- Two copies of this piece, joined on a plane through the axis, form the pine-cone knob of a trophy cup's lid. One shape must serve as both.
- Datum: the lid's flat top, 20 mm across, at the axis. From radius 9 mm inwards the top dips evenly, to 0.1 mm below the datum at the edge of the hole in its middle.
- An M3 screw comes up through a 3.4 mm hole and reaches 13 mm above the datum. It needs a standard M3 nut, 5.5 mm across flats and 2.4 mm thick, held in the knob so that it can't turn.
- The lid's top has a ring groove from radius 4 to 7 mm, 0.8 mm deep, where moulding marks may stand.
- The screw is tightened to 0.1 N·m, about 170 N. The knob lifts a lid of about 30 g.
- Room: 80 mm above the datum.
- It should look like one piece of gold-coloured metal.
- Indoors; 10,000 halves a year.

A pine cone 23 mm across on a slim neck is too thick to mould whole: a core small enough for the neck would leave walls of some 8 mm, which sink. Split down the middle, each half is an open ABS shell that draws straight off its core.

A hexagonal pocket at the neck, with 0.2 mm of play, traps the nut and stops it turning. Below it the collar is hollow too, so two ribs, 1.2 mm thick, carry the screw's pull down to the lid.

Each half has a taper pin on one side of the joint and a socket on the other, 10 mm from the axis. Turned half round, a second copy fits the first. Eight scales in a row give the cone its look. Beside the joint the notches between them are filled, so that every flank has draft.

The gate sits under the collar, over the lid's groove. The pair is solvent-welded round the nut, the seam dressed, and the whole metallised as one.

CAD program (FreeCAD, mm):

```python
"""Finial half."""

import FreeCAD as App
import Part
from FreeCAD import Vector
from math import cos, radians, sin, tan

DRAFT, RIB_DRAFT = 1.5, 0.5
SLOPE = tan(radians(DRAFT))
M3_HOLE = 3.4
M3_NUT_AF = 5.5
M3_NUT_H = 2.4
RIB_T = 1.2
COLLAR_R = 9
SEAT_DIP = 0.1  # draft under the finial's collar
NECK = [(COLLAR_R, 0), (COLLAR_R, 5.5, 1), (7.5, 6), (5, 10, 5), (5.5, 13)]
CONE = [(4, 13), (10, 17, 6.5), (8, 32, 20), (0.5, 40.5)]  # under the scales
SCALES, SCALE_STEP, SCALE_APEX = 8, 0.4, 37.5
SCALE_ROWS = [(10, 16), (11.5, 21), (10, 25.5), (8.5, 29.5), (7, 32.5), (5, 35.5)]  # where the scales meet
NUT_Z, NUT_PLAY = 7, 0.2  # pocket for the M3 nut
FINIAL_ROOM = [(M3_HOLE / 2, -1), (M3_HOLE / 2, 1.5), (7, 1.7, 0.5), (7, 4, 0.5), (M3_HOLE / 2, 5.5), (M3_HOLE / 2, 8),
               (2.3, 8), (2.3, 10.5), (3.5, 11.5), (3.5, 14, 1), (9, 18, 4), (7, 29.5, 20), (1, 37)]
COLLAR_RIB_PITCH = 5  # two ribs carry the screw's pull through the collar
PIN_X, PIN_Z, PIN_D, PIN_H, PIN_TAPER, PIN_PLAY, SOCKET_H = 10, 19.5, 1.2, 1.2, 5, 0.05, 1.4


def section(corners):
    """The upright outline between these corners and the axis, ready to revolve."""
    bottom, top = Vector(0, 0, corners[0][1]), Vector(0, 0, corners[-1][1])
    points = [bottom, *[Vector(r, 0, z) for r, z, *_ in corners], top]
    edges, end = [], bottom
    for before, corner, after, (_, _, *radius) in zip(points, points[1:], points[2:], corners):
        if radius:
            back = (before - corner).normalize()
            ahead = (after - corner).normalize()
            half = back.getAngle(ahead) / 2
            reach = radius[0] / tan(half)
            start, stop = corner + back * reach, corner + ahead * reach
            middle = corner + (back + ahead).normalize() * (radius[0] / sin(half) - radius[0])
            edges.append(Part.LineSegment(end, start).toShape())
            edges.append(Part.Arc(start, middle, stop).toShape())
            end = stop
        else:
            edges.append(Part.LineSegment(end, corner).toShape())
            end = corner
    edges.append(Part.LineSegment(end, top).toShape())
    edges.append(Part.LineSegment(top, bottom).toShape())
    return Part.Face(Part.Wire(edges))


def turned(corners):
    """The section between these corners and the axis, revolved about the axis."""
    return section(corners).revolve(Vector(0, 0, 0), Vector(0, 0, 1), 360)


def grown(corners, out):
    """A turned body that stands proud of a section, for a relief on it."""
    body = turned([(r + out, z, *radius) for r, z, *radius in corners])
    return body.rotated(Vector(0, 0, 0), Vector(0, 0, 1), 100)


def star_pyramid(row):
    """Its ridges pass through the points of one row of scales, its valleys through the notches between them."""
    reach = [r * SCALE_APEX / (SCALE_APEX - z) for r, z in SCALE_ROWS[row:row + 2]]
    quarter = []
    for k in range(SCALES // 2 + 1):
        r, angle = reach[(k + row + 1) % 2], radians(k * 180 / SCALES)
        quarter.append(Vector(r * cos(angle), r * sin(angle), 0))
    # Beside the joint the notches are filled, so that every flank has draft
    drawn = [Vector(max(a.x, b.x + (b.y - a.y) * SLOPE), a.y, 0) for a, b in zip(quarter, quarter[1:])]
    star = [*drawn, quarter[-1], *[Vector(-point.x, point.y, 0) for point in drawn[:0:-1]]]
    star += [point * -1 for point in star]
    apex = Vector(0, 0, SCALE_APEX)
    sides = [[a, b, apex] for a, b in zip(star, [*star[1:], star[0]])]
    faces = [Part.Face(Part.makePolygon([*points, points[0]])) for points in (star[::-1], *sides)]
    return Part.Solid(Part.Shell(faces))


finial = turned([(M3_HOLE / 2, -SEAT_DIP), *NECK]).fuse(grown(CONE, 0))
rows = len(SCALE_ROWS) - 1
for row in range(rows):  # each row of scales laps over the next
    finial = finial.fuse(grown(CONE, (rows - row) * SCALE_STEP).common(star_pyramid(row)))

# Hollow, with ribs in the collar, a pocket for the nut, a pin and a socket
room = turned(FINIAL_ROOM)
narrowing = 2 * COLLAR_R * tan(radians(RIB_DRAFT))
for x in (-COLLAR_RIB_PITCH / 2, COLLAR_RIB_PITCH / 2):
    left, right = x - RIB_T / 2, x + RIB_T / 2
    rib = Part.makeWedge(
        left, -COLLAR_R, -NUT_Z, -NUT_Z + narrowing, left + narrowing,
        right, COLLAR_R, NUT_Z, NUT_Z - narrowing, right - narrowing,
    )
    room = room.cut(rib)
finial = finial.cut(room)
nut_r = (M3_NUT_AF + NUT_PLAY) / cos(radians(30)) / 2
hexagon = [Vector(nut_r * cos(radians(60 * k)), nut_r * sin(radians(60 * k)), NUT_Z) for k in range(6)]
nut = Part.Face(Part.makePolygon([*hexagon, hexagon[0]])).extrude(Vector(0, 0, M3_NUT_H + NUT_PLAY))
finial = finial.cut(nut)
back_half = Part.makeBox(4 * COLLAR_R, 2 * COLLAR_R, 100, Vector(-2 * COLLAR_R, 0, -50))
finial = finial.cut(back_half)
taper = tan(radians(PIN_TAPER))
pin_r = (PIN_D - PIN_PLAY) / 2
pin = Part.makeCone(pin_r, pin_r - PIN_H * taper, PIN_H, Vector(PIN_X, 0, PIN_Z), Vector(0, 1, 0))
socket = Part.makeCone(
    PIN_D / 2, PIN_D / 2 - SOCKET_H * taper, SOCKET_H, Vector(-PIN_X, 0, PIN_Z), Vector(0, -1, 0)
)
finial = finial.fuse(pin).cut(socket)

result = finial.removeSplitter()
Part.show(result)
```
